Seal the lid of a box that holds a battery and electronics in a pool cleaner.

- The box has a groove 4 wide and 2.3 deep. Its centre line is a rectangle of 230 x 133 with corners of radius 16.
- A flat lid closes down onto the groove's edges, held by 20 screws about 40 apart.
- Water outside: 3 m deep, 0.3 bar. Gas inside may reach 0.5 bar before a valve opens.
- The lid may have to come off after a failed leak test, and the same seal should then close again.
- Nothing may leak at the corners or at a joint.
- 40,000 boxes a year, one seal each.

A round cord needs little force to close and seals against pressure from either side. I take 3 mm: the 2.3 groove squeezes it by 0.7, or 23%, enough to follow a slightly wavy moulded lid between screws. The cord's section is 7.1 mm2 in a groove of 9.2, so it has room to spread and the lid can still close fully.

Silicone keeps its spring over years of squeeze, which matters if the lid is opened and shut again. The ring is pressed endless to the groove's own centre line, 230 x 133 with 16 corners, because a glued joint in cut cord is where such a seal would leak first. The mould parts at mid-height, so the flash lies at the cord's sides and the top and bottom, which do the sealing, stay clean.

The model, in build123d:

```python
"""Box gasket."""

from functools import cache
from build123d import *

BOX = (228, 131)
BOX_Y = -56
BOX_CORNER = 15
CORD = 3
GROOVE = (4, 2.3)


def oblong(size, r=0, at=(0, 0), grow=0):
    """A rectangle with corners of radius r, grown all round."""
    with BuildSketch(mode=Mode.PRIVATE) as sketch:
        with Locations(at):
            wide, long = size[0] + 2 * grow, size[1] + 2 * grow
            if 2 * r >= min(size[:2]):
                SlotOverall(max(wide, long), min(wide, long), rotation=90 * (long > wide))
            elif r:
                RectangleRounded(wide, long, r + grow)
            else:
                Rectangle(wide, long)
    return sketch.sketch


def box_outline(grow=0):
    return oblong(BOX, BOX_CORNER, (0, BOX_Y), grow)


@cache
def make_box_gasket():
    """Endless round cord, squeezed by 23%. The middle of the ring lies at y = -56, and the cord's mid-height at z = 0"""
    with BuildPart() as gasket:
        path = box_outline(GROOVE[0] / 2 - 1).wire()
        with BuildSketch(Plane(origin=path @ 0, z_dir=path % 0)):
            Circle(CORD / 2)
        sweep(path=path)
    return gasket.part


result = make_box_gasket()
```
